- Connects a clamp's piston rod to its link, and lets the rod be screwed in or out by 55.5 mm to set the opening angle.
- Datum: axis of the link's pin, on the mid-plane; the rod comes from -x.
- Pin 15.97 mm, turning in this part. Link 8 mm thick, end radius 11.5.
- Rollers on the same pin, 26 mm in diameter, begin 6.1 mm from the mid-plane on both sides. They take the link's side thrust.
- Rod: M10 × 1, its shoulder at x = -79.5 when fully in, its tip then at x = -15. A stop screw on the tip has a head 12 mm wide and 2.75 high, which must be put in from the side and must stop the rod at the end of its travel.
- Sensor flag: seat 3.3 mm above the mid-plane, M3 at (-67.5, 13.7) and (-59.5, 13.7).
- With the clamp fully open, the last 5 mm at the rod's end of this part stand in a 22 mm bore in the cylinder's cap.
- Loads: 1.6 kN from the piston; about 10 kN between the rod's thread and the stop if someone winds the rod out hard against it.
- Greased; 6,000 a year.

The rod's tip needs a long free run with access from the side, so the body is an open frame between a threaded sleeve and a fork. Milling that window and the side lug from bar would remove most of the metal. Investment casting gives both, and only the fits are milled.

The window is 13.5 mm wide, 0.75 more than the screw's head on each side. It runs from x = -70.5 to -11.7, which holds the 55.5 mm of travel and the head with 0.55 mm left. The sleeve's inner face is the stop.

The 10 kN stays within the sleeve. The steel is 42CrMo4, hardened, so the stop face is not dented by the screw's head.

The fork's cheeks are only 1.9 mm thick, because the rollers leave no more room. That is enough: 1.6 kN on two cheeks and a 16 mm bore is 26 MPa. The push also bends the strip between bore and window, 3.7 mm wide at its narrowest. With 800 N spread over the window's 13.5 mm, that is 800 × 13.5 / 8 = 1,350 N mm on 1.9 × 3.7² / 6 = 4.3 mm³, or 310 MPa at most; the hardened steel yields at 650 MPa or more. The lug for the flag is cast on, with its seat milled.

The part in FreeCAD (millimetres):

```python
"""Clevis."""

import math

import FreeCAD as App
import Part
from FreeCAD import Vector

MOUTH = 0.4  # lead-in of tapped and reamed holes
FORK_Z = 4.1  # half the fork's gap
LINK_W = 23
CLEVIS_PIN = 16
CLEVIS_W, CLEVIS_Z, CLEVIS_ROOT, CHEEK_END = 20, 6, -12.5, -14
WINDOW_W, WINDOW_END = 13.5, -11.7  # the rod's tip and its end screw turn in it
SLEEVE_D, SLEEVE_END, SLEEVE_THREAD = 19, -79.5, 9
LUG_X, LUG_L, LUG_Y, LUG_Z = -72, 17, 17.3, (-3.7, 3.3)
FLAG_SCREWS = [(LUG_X + 4.5, 13.7), (LUG_X + 12.5, 13.7)]
WAX_STOCK = 0.8
ROD_THREAD = 10


def block(xs, ys, zs):
    """A box between two limits on each axis."""
    return Part.makeBox(xs[1] - xs[0], ys[1] - ys[0], zs[1] - zs[0], Vector(xs[0], ys[0], zs[0]))


def upright_edges(shape, y_min=-100):
    """Edges parallel to Z, from y_min on."""
    return [e for e in shape.Edges if e.BoundBox.ZLength > 1 and e.CenterOfMass.y > y_min]


def eye(d, half):
    """A through hole from z = -half to half, with a lead-in at each end."""
    r = d / 2
    hole = Part.makeCylinder(r, 2 * half, Vector(0, 0, -half))
    lower = Part.makeCone(r + MOUTH, r, MOUTH, Vector(0, 0, -half))
    upper = Part.makeCone(r, r + MOUTH, MOUTH, Vector(0, 0, half - MOUTH))
    return hole.multiFuse([lower, upper])


def clevis_casting():
    half, z = CLEVIS_W / 2, CLEVIS_Z + WAX_STOCK
    r = LINK_W / 2
    x = -math.sqrt(r**2 - half**2)  # where the round end meets the flanks
    arc = Part.Arc(Vector(x, -half, -z), Vector(r, 0, -z), Vector(x, half, -z)).toShape()
    flanks = Part.makePolygon([
        Vector(x, half, -z),
        Vector(LUG_X, half, -z),
        Vector(LUG_X, -half, -z),
        Vector(x, -half, -z),
    ])
    body = Part.Face(Part.Wire([arc] + flanks.Edges)).extrude(Vector(0, 0, 2 * z))

    sleeve = Part.makeCylinder(SLEEVE_D / 2, SLEEVE_THREAD, Vector(SLEEVE_END, 0, 0), Vector(1, 0, 0))

    lug = block((LUG_X, LUG_X + LUG_L), (0, LUG_Y), LUG_Z)
    lug = lug.makeFillet(2, upright_edges(lug, LUG_Y - 1))

    window = block((SLEEVE_END + SLEEVE_THREAD, WINDOW_END), (-WINDOW_W / 2, WINDOW_W / 2), (-20, 20))
    window = window.makeFillet(0.7, upright_edges(window))

    return body.multiFuse([sleeve, lug]).removeSplitter().cut(window)


clevis = clevis_casting()

# cheeks and fork
for z in (CLEVIS_Z, -CLEVIS_Z - 2):
    clevis = clevis.cut(block((CHEEK_END, 30), (-20, 20), (z, z + 2)))
clevis = clevis.cut(block((CLEVIS_ROOT, 30), (-20, 20), (-FORK_Z, FORK_Z)))
clevis = clevis.cut(eye(CLEVIS_PIN, CLEVIS_Z))

# M10 x 1 for the rod, M3 for the flag
start, along = Vector(SLEEVE_END, 0, 0), Vector(1, 0, 0)
bore = Part.makeCylinder(ROD_THREAD / 2, SLEEVE_THREAD, start, along)
lead_in = Part.makeCone(ROD_THREAD / 2 + MOUTH, ROD_THREAD / 2, MOUTH, start, along)
clevis = clevis.cut(bore.fuse(lead_in))
for x, y in FLAG_SCREWS:
    clevis = clevis.cut(Part.makeCylinder(1.5, 12, Vector(x, y, -6)))

result = clevis.removeSplitter()
Part.show(result)
```
